In a knee damper, a spring-loaded plunger in a 12 mm bore keeps the oil under pressure. The bore's mouth is threaded M14 × 1 for 6.5 mm, and this part closes it and holds the spring, 11 mm outside and 8.6 inside, which pushes with up to 60 N. The spring's room has to breathe through a watertight membrane patch, 10 mm across, stuck on the outside. A 6 mm tail on the plunger must land on the part at the end of its travel. While the damper is being filled, an M3 screw reaches in from outside and holds that tail. Nothing should stand above the mouth, since other parts sit close by; 32 mm of room is needed below the part for the spring, in a bore whose plunger lies 37 mm under the mouth. 200 a year.

Breathing, filling and tightening all need an opening on the axis, so one hole does all three: a 4 mm hexagon broached right through. It takes the key, passes the M3 screw, and vents the spring's room afterwards. Across its corners it is 4.6 mm, so the 6 mm tail still lands on solid metal and the 10 mm patch has a rim to stick to.

The body is a headless M14 × 1 plug, 5 mm long. Screwed in flush, it leaves exactly the 32 mm that the spring needs. Chamfers of 0.7 mm at both ends leave a flat 12.6 mm across, enough for the patch outside and the spring inside.

With only 60 N on the thread, strength decides nothing. Brass C360 is quick to thread on the bar and to broach, and does not rust beside the vent. Thread lock keeps it from turning.

The part in FreeCAD (millimetres):

```python
"""Reservoir plug."""

import math

import FreeCAD as App
import Part
from FreeCAD import Vector

M14_FINE = (14, 1)
VENT_PLUG_L = 5
VENT_AF = 4

plug = Part.makeCylinder(M14_FINE[0] / 2, VENT_PLUG_L, Vector(0, 0, -VENT_PLUG_L))
plug = plug.makeChamfer(0.7, [e for e in plug.Edges if isinstance(e.Curve, Part.Circle)])

corner = VENT_AF / 2 / math.cos(math.radians(30))
points = [
    Vector(corner * math.cos(math.radians(60 * i)), corner * math.sin(math.radians(60 * i)), -VENT_PLUG_L - 1)
    for i in range(6)
]
hexagon = Part.Face(Part.makePolygon(points + points[:1]))
plug = plug.cut(hexagon.extrude(Vector(0, 0, VENT_PLUG_L + 2)))  # it also vents the spring's room

result = plug
Part.show(result)
```
